A compact air cylinder needs its pressure housing, 50,000 a year, within 40 × 40 × 52 mm. Measured from the front face, it holds a rod collar of 20.9 mm diameter from 3.0 to 6.3 mm, with a 30° cone behind it, an O-ring round it and a DIN 472 21 × 1 ring in front; a 19.9 mm piston, whose seal is 20.3 mm across when free and whose rear bumper lands at 42.5 mm; two M5 fittings on one side, at 8 and 41 mm, reaching 4 mm in; and round 4 mm switches alongside. Two M5 cap screws, heads sunk, fix it from either end on a diagonal of a 25.5 mm square, and it must stand 1.5 MPa and stopping blows of 1300 N on its floor or on the ring.

The switches need long grooves, so the outside is a 6063-T6 extrusion, 36 mm square, with four 4.1 mm grooves whose 2.9 mm mouths hold a switch in. It is sawn to 46.5 mm and bored from the front only. The 4 mm rear wall needs no seal, and sees about 0.75 × 1.5 × 10² / 4² = 7 MPa at proof.

The bore steps down for assembly. A 21 mm seat takes the collar and ends in a 30° ramp for its cone. A 20.6 mm entry carries the piston seal untouched past the front port's drilling, which ends at 9 mm; a 15° cone then squeezes it into the 20 mm bore. A small ramp behind the ring groove leads the collar's O-ring out of it.

The screw counterbores, 9 × 7 mm at both ends, leave 2.5 mm to the ring groove. Hard anodising gives the aluminium bore a running surface.

The part in CadQuery (millimetres):

```python
"""Body."""

from math import radians, tan
import cadquery as cq

BORE = 20
EDGE = 0.3  # chamfer on mouths and ends
DRILL_POINT = 140
RAMP_ANGLE, LEAD_ANGLE = 30, 15  # lead-ins for seals, from the axis
RAMP, LEAD = tan(radians(RAMP_ANGLE)), tan(radians(LEAD_ANGLE))
M5 = 5
M5_CORE = 4.2
M5_CLEAR = 5.5
SIDE, LENGTH = 36, 46.5
CORNER_R, PROFILE_R = 4.7, 0.3
DIAGONAL = 45  # direction of the sloped corner; the rail lies opposite
SLOPE_AT, RAIL_FOOT, RAIL_TOP, RAIL_W = 17.8, 11.8, 18, 13
SWITCH_D, SWITCH_MOUTH, SWITCH_AT = 4.1, 2.9, 15.4  # round grooves for 4 mm auto switches
SLOPE_PITCH, RAIL_PITCH = 11.4, 5.5
BOLT_SQUARE, CBORE_D, CBORE_DEPTH = 25.5, 9, 7  # for ISO 4762 M5
BOLT_HOLES = [(-BOLT_SQUARE / 2, BOLT_SQUARE / 2), (BOLT_SQUARE / 2, -BOLT_SQUARE / 2)]
SEAT_D = 21
RING_GROOVE_D, RING_GROOVE_W, RING_GROOVE_Z = 22, 1.1, 1.9  # DIN 472, 21 x 1
COLLAR_Z = RING_GROOVE_Z + RING_GROOVE_W
GROOVE_RAMP_D, GROOVE_RAMP_Z = SEAT_D + 2 * EDGE, COLLAR_Z + EDGE / RAMP  # leads the collar's O-ring out of the ring groove
SHOULDER_Z, ENTRY_D, ENTRY_END = 6.3, 20.6, 9.3  # the entry is wider than the piston seal until the front port is passed
ENTRY_Z, BORE_Z = SHOULDER_Z + (SEAT_D - ENTRY_D) / 2 / RAMP, ENTRY_END + (ENTRY_D - BORE) / 2 / LEAD
FLOOR_Z = LENGTH - 4  # the bore is blind, and the rear bumper lands on its floor
BORE_STEPS = [
    (SEAT_D + 2 * EDGE, 0),
    (SEAT_D, EDGE),
    (SEAT_D, RING_GROOVE_Z),
    (RING_GROOVE_D, RING_GROOVE_Z),
    (RING_GROOVE_D, COLLAR_Z),
    (GROOVE_RAMP_D, COLLAR_Z),
    (SEAT_D, GROOVE_RAMP_Z),
    (SEAT_D, SHOULDER_Z),
    (ENTRY_D, ENTRY_Z),
    (ENTRY_D, ENTRY_END),
    (BORE, BORE_Z),
    (BORE, FLOOR_Z),
]
PORTS_Z = (8, LENGTH - 5.5)  # M5 x 0.8, ISO 261
PORT_THREAD, PORT_DRILLED, PORT_WAY_D = 5.2, 6.4, 2


def half_section(*points):
    """Half of a round piece's section, through (diameter, z) points."""
    return cq.Workplane("XZ").polyline([(d / 2, z) for d, z in points]).close()


def point_length(d):
    return d / 2 / tan(radians(DRILL_POINT / 2))


def body_profile():
    """The outside of the extrusion, with its four switch grooves."""
    profile = (
        cq.Workplane("XY")
        .box(SIDE, SIDE, LENGTH, centered=(True, True, False))
        .edges("|Z")
        .filter(lambda e: e.Center().x * e.Center().y < 0)
        .fillet(CORNER_R)
    )
    diagonal = cq.Workplane("XY").transformed(rotate=(0, 0, DIAGONAL))
    flats = (
        diagonal.pushPoints([(SLOPE_AT + SIDE / 2, 0), (-RAIL_FOOT - SIDE / 2, 0)])
        .rect(SIDE, SIDE)
        .extrude(LENGTH)
    )
    rail = diagonal.moveTo(-RAIL_TOP / 2, 0).rect(RAIL_TOP, RAIL_W).extrude(LENGTH)
    profile = profile.cut(flats).union(rail)
    for direction, pitch in ((DIAGONAL, SLOPE_PITCH), (DIAGONAL + 180, RAIL_PITCH)):
        side = cq.Workplane("XY").transformed(rotate=(0, 0, direction))
        grooves = (
            side.pushPoints([(SWITCH_AT, pitch / 2), (SWITCH_AT, -pitch / 2)])
            .circle(SWITCH_D / 2)
            .extrude(LENGTH)
        )
        mouth_at = SWITCH_AT + SWITCH_D / 2
        mouths = (
            side.pushPoints([(mouth_at, pitch / 2), (mouth_at, -pitch / 2)])
            .rect(SWITCH_D, SWITCH_MOUTH)
            .extrude(LENGTH)
        )
        profile = profile.cut(grooves).cut(mouths)
    return (
        profile.edges("|Z")
        .filter(lambda e: abs(e.Center().x - e.Center().y) < SIDE - 2 * CORNER_R)
        .fillet(PROFILE_R)
    )


body = body_profile()
body = body.cut(half_section((0, 0), *BORE_STEPS, (0, FLOOR_Z)).revolve(360, (0, 0, 0), (0, 1, 0)))

for end in (cq.Workplane("YX"), cq.Workplane("XY", origin=(0, 0, LENGTH))):
    body = (
        body.copyWorkplane(end)
        .pushPoints(BOLT_HOLES)
        .cboreHole(M5_CLEAR, CBORE_D, CBORE_DEPTH)
        .pushPoints(BOLT_HOLES)
        .cskHole(CBORE_D, CBORE_D + 2 * EDGE, 90, CBORE_DEPTH)
    )

drilled_x = SIDE / 2 - PORT_DRILLED
way_x = drilled_x - point_length(M5_CORE) + point_length(PORT_WAY_D)
for z in PORTS_Z:
    port = (
        cq.Workplane("XY", origin=(0, 0, z))
        .polyline(
            [
                (SIDE / 2, 0),
                (SIDE / 2, M5 / 2 + EDGE),
                (SIDE / 2 - EDGE, M5 / 2),
                (SIDE / 2 - PORT_THREAD, M5 / 2),
                (SIDE / 2 - PORT_THREAD, M5_CORE / 2),
                (drilled_x, M5_CORE / 2),
                (way_x, PORT_WAY_D / 2),
                (0, PORT_WAY_D / 2),
                (0, 0),
            ]
        )
        .close()
        .revolve(360, (0, 0, 0), (1, 0, 0))
    )
    body = body.cut(port)

result = body
```
